- Top of a motor's rotor: it joins the magnet tube to the sun gear and offers a face for a customer's brake or encoder.
- Datum: axis, output face z = 0.
- Customer's face: z 22.5, six M2.5 screws on a 20 mm circle. A centring ring, 12.96 mm outside and 1.7 high, is bonded in the middle.
- Magnet tube: bore 26.56 mm, z 17.5 to 20.0, permanent joint. A 0.3 mm cover lies on it, bore 27.7.
- Sun shank: 3.0 mm round from z 12.6 to 14.5, then 2.3 mm square to z 17.0, its corners turned to 2.9 mm and its last 0.35 mm chamfered.
- Bearing: 5 × 8 × 2.5 mm, z 13.0 to 15.5; the rotor must float in it.
- Slower-turning plate beneath: top at z 16.1, with a rim from r 9.4 to 10.6 up to z 17.2.
- 0.94 N m peak, 2,560 rpm. 1,500 yearly.

The square drive is the tight spot. It has about 1.65 mm of full engagement, and 940 N mm gives some 550 MPa at the flats' ends. Tempered 42CrMo4 yields at 750 MPa or more in the 30 mm bar that the hub is turned from, so it holds; mild steel would crush.

The hub is turned in one setting as far as possible, because tube, bearing and sun must share an axis. A spigot 0.015 mm oversize on the radius presses into the tube. The journal is 4.98 mm, so the bearing can slide, and a shoulder leaves it 0.15 mm of float. The round seat centres the sun and the broached square behind it drives it, both 0.0075 mm tight a side.

The middle dips as a pot with a 0.7 mm floor, 0.3 mm above the plate, which gives the square its length. The 5 mm thick flange holds six threads 3.2 mm deep, and a 13 mm seat takes the centring ring.

The part in OpenSCAD (millimetres):

```openscad
// Large rotor hub. The sun's shank is tight in it over its whole length: the round seat centres it, and the square drives it without play.

$fn = 96;
eps = 0.01;

PRESS = 0.015;
SUN_PRESS = 0.0075;
CLOSE = 0.01;  // slid in by hand: the bearings' outer rings, the planet pins' free ends, the carrier's tenons, the rotor's journal
SLIP = 0.02;  // slid on or bonded
EDGE = 0.2;
LEAD_IN = 0.3;
ROOM = 0.3;  // between what turns and what stands
FLOOR = 1.5;
BACK_IRON = 1.0;
IRON_LIP = 0.5;
PLANET_WIDTH = 5.0;
PLANET_PLAY = 0.05;
SHIM = 0.2;
SHOULDER = 0.6;
PRELOAD_SHIM = 0.3;
PLATE = 3.5;
// the shank ends in a square: across flats, its corners' radius, length
SUN_SHAFT_R = 1.5;
SQUARE = 2.3;
SQUARE_R = 1.45;
SQUARE_L = 2.4;
ROTOR_BEARING = [5, 8, 2.5];  // MR85ZZ; it floats on its journal, and the sun's bearing locates the rotor
ROTOR_FLOAT = 0.15;
ET2520 = [20, 25, 4];
HUB_HOLES = 6;
HUB_THREAD = 2.5;
HUB_THREAD_DEPTH = 3.2;
HUB_EDGE = 0.75;
HUB_WALL = 0.7;
ROTOR_COVER = 0.3;
BOARD = 0.6;

length = 22.5;
belly_z = 1.7;
// Hub
hub_r = 13.8;
hub_bore_r = 6.7;
hub_circle = 20;
pilot_ring_h = 1.7;
deck = 20.3;
// Stator
stator_r = 16.1;
// Rotor and gears
air_gap = 0.25;
magnet = 1.05;
bearing = ET2520;

// Levels, from the rear cover's floor up
floor_top = belly_z + FLOOR;
ring_z = floor_top - BOARD;
lower_bearing_z = ring_z + 0.2;
shim_z = lower_bearing_z + bearing[2];
carrier_z = shim_z + PRELOAD_SHIM;
planet_z = carrier_z + SHIM + PLANET_PLAY;
plate_z = planet_z + PLANET_WIDTH + PLANET_PLAY + SHIM;
plate_top = plate_z + PLATE;
ring_top = plate_z + bearing[2];
rotor_bearing_z = plate_z + 0.4;
hub_z = ring_top + SHOULDER + ROOM;
hub_floor = plate_top + ROOM + HUB_WALL;
sun_top = hub_floor - 0.1;
iron_top = deck - ROTOR_COVER;

// Radii
magnet_r = stator_r - air_gap;
iron_r = magnet_r - magnet - SLIP;
iron_bore_r = iron_r - BACK_IRON;
lip_r = iron_bore_r - IRON_LIP;

// The point at a distance d from a, on the way to b
function toward(a, b, d) = a + d * (b - a) / norm(b - a);

function xy(p) = [p[0], p[1]];

// A section's points, with each chamfer opened into two.
function corners(section) =
    let (n = len(section))
    [for (i = [0 : n - 1])
        let (before = section[(i + n - 1) % n], here = section[i], after = section[(i + 1) % n])
        each len(here) > 2
            ? [for (p = [before, after]) toward(xy(here), xy(p), here[2])]
            : [here]];

// Where the hub's round seat for the sun ends, and its square hole begins.
square_z = sun_top - SQUARE_L + 0.4;

// The flange takes the host's brake disc or encoder. Its spigot is pressed into the magnet tube.
spigot = lip_r + PRESS;
seat = hub_bore_r - 0.2;
pot_r = hub_bore_r + HUB_WALL;
pot_z = hub_floor - HUB_WALL;
journal = ROTOR_BEARING[0] / 2 - CLOSE;
shoulder_z = rotor_bearing_z + ROTOR_BEARING[2] + ROTOR_FLOAT;
sun_seat = SUN_SHAFT_R - SUN_PRESS;
pilot = SQUARE / 2 - 0.025;
pilot_ring_top = hub_floor + pilot_ring_h;

rotor_hub_section = [
    [hub_bore_r, length, HUB_EDGE],
    [hub_r, length, HUB_EDGE],
    [hub_r, iron_top],
    [spigot, iron_top],
    [spigot, hub_z, LEAD_IN],
    [pot_r, hub_z],
    [pot_r, pot_z, EDGE],
    [journal + 0.4, pot_z],
    [journal + 0.4, shoulder_z],
    [journal, shoulder_z],
    [journal, plate_z, EDGE],
    [sun_seat, plate_z, 0.15],
    [sun_seat, square_z],
    [pilot, square_z],
    [pilot, hub_floor],
    [seat, hub_floor],
    [seat, pilot_ring_top],
    [hub_bore_r, pilot_ring_top + 0.2]
];

module square_hole() {
    intersection() {
        square(SQUARE - 2 * SUN_PRESS, center = true);
        circle(SQUARE_R + SLIP);
    }
}

// A blind hole down from z = 0, with a 90 degree countersink
module countersunk_hole(r, sink_r, depth) {
    rotate_extrude()
        polygon([
            [0, -depth],
            [r, -depth],
            [r, r - sink_r],
            [sink_r + eps, eps],
            [0, eps]
        ]);
}

difference() {
    rotate_extrude()
        polygon(corners(rotor_hub_section));

    for (k = [0 : HUB_HOLES - 1])
        rotate([0, 0, k * 360 / HUB_HOLES])
            translate([hub_circle / 2, 0, length])
                countersunk_hole(HUB_THREAD / 2, HUB_THREAD / 2 + 0.1, HUB_THREAD_DEPTH);

    translate([0, 0, square_z - eps])
        linear_extrude(hub_floor - square_z + 2 * eps)
            square_hole();
}
```
